Two of these fixed rests locate a vertical glass burette tube of 9 to 15 mm in a clamp, so 60,000 are needed a year. Each fits on a tenon 8 mm high and 4 wide, which stands 13 mm forward from a flat arm face, tapers by 0.6 degrees a side and ends in a 3 mm pin. The pin can be headed over a wall of up to 2 mm. Taking the pin's axis as datum, the tube's axis must settle between 9 mm (thinnest) and 13 mm (thickest) toward the stand rod, 7.5 mm in front of the arm face. A sprung jaw and a touch on the glass together load a rest with up to 9 N. To admit the tube from the front, the jaw withdraws to 27 mm from the datum, and a 15 mm tube has to pass between. Acid and alkali drip on it.

A V seats every diameter on two lines, so the rest is a block with a vertical groove of 100 degrees, 5.7 mm deep. The thickest tube touches 6.3 mm up a flank 8.9 mm long, and the thinnest at 3.8, clear of the rounded bottom. The lips stand 9 mm from the pin's axis, which leaves 18 mm to the withdrawn jaw.

The load is small, so moulded polypropylene serves and stands the chemicals. The block is 23 mm high, 14 wide and 15 deep, with a D-shaped outline. It is cored from behind above and below the socket, to walls of 1.35 to 1.9 mm. The cores don't reach the groove's front flank, nor the back flank beside the socket; these stay solid, up to about 5 mm thick, so they cool last and may sink. A slide forms the groove. The socket has 0.15 mm of play on the tenon and the same taper, so the rest cannot turn. The pin passes a 3.15 mm hole in the 1.8 mm front wall and is headed there.

CAD program (CadQuery, mm):

```python
"""Pad. A D-shaped block about the stud's axis, grooved toward the rod."""

import math
import cadquery as cq

BORE_DRAFT = 0.6
TENON_T = 4
TENON_W = 8
STUD_D = 3
PAD_H, PAD_LIP, PAD_CROWN = 23, 9, 5  # lips and crown count from the stud
PAD_FRONT, PAD_BACK = -7.5, 7.5
PAD_WALL, PAD_PLAY = 1.8, 0.15
GROOVE_DEPTH, GROOVE_ANGLE = 5.7, 100


def tan(degrees):
    return math.tan(math.radians(degrees))


def across(y):
    """A workplane at y that faces the front, with x to the right and z up."""
    return cq.Workplane("XZ", origin=(0, y, 0))


def groove():
    """The pad's V, which takes tubes of 9 to 18."""
    reach = GROOVE_DEPTH * tan(GROOVE_ANGLE / 2)
    return (
        cq.Workplane("XY")
        .polyline([(GROOVE_DEPTH - PAD_LIP, 0), (-PAD_LIP, reach), (-PAD_LIP, -reach)])
        .close()
        .extrude(PAD_H, both=True)
        .edges(">X")
        .fillet(1.5)
    )


def pad_pockets():
    """They core the pad from behind, above and below its socket."""
    wall_x = GROOVE_DEPTH - PAD_LIP + PAD_WALL
    profile = (
        cq.Sketch()
        .push([(PAD_CROWN - PAD_H / 2, 0)])
        .circle(PAD_H / 2 - PAD_WALL)
        .reset()
        .rect(2 * PAD_H, TENON_W + PAD_PLAY + 1.5 * PAD_WALL, mode="s")
    )
    wall = (
        cq.Workplane("XY")
        .polyline([
            (-PAD_H, PAD_BACK),
            (-PAD_H, PAD_FRONT),
            (wall_x, PAD_FRONT),
            (wall_x - 0.2, 0),
            (PAD_WALL - PAD_LIP, PAD_BACK),
        ])
        .close()
        .extrude(PAD_H, both=True)
    )
    return (
        across(PAD_BACK)
        .placeSketch(profile)
        .extrude(PAD_BACK - PAD_FRONT - PAD_WALL, taper=BORE_DRAFT)
        .cut(wall)
    )


depth = PAD_BACK - PAD_FRONT
pad = (
    across(PAD_BACK)
    .center(PAD_CROWN - PAD_H, 0)
    .slot2D(2 * PAD_H, PAD_H)
    .extrude(depth, taper=BORE_DRAFT)
    .faces("<Y")
    .edges()
    .fillet(0.4)
)
beyond_lips = (
    cq.Workplane("YZ", origin=(-PAD_LIP, 0, 0))
    .rect(2 * PAD_H, 2 * PAD_H)
    .extrude(-2 * PAD_H)
)
socket = (
    across(PAD_BACK)
    .slot2D(TENON_W + PAD_PLAY, TENON_T + PAD_PLAY, 90)
    .extrude(depth - PAD_WALL, taper=BORE_DRAFT)
)
stud_hole = across(PAD_FRONT).circle((STUD_D + PAD_PLAY) / 2).extrude(-PAD_WALL)

result = (
    pad.cut(beyond_lips)
    .cut(groove())
    .cut(pad_pockets())
    .cut(socket)
    .cut(stud_hole)
)
```
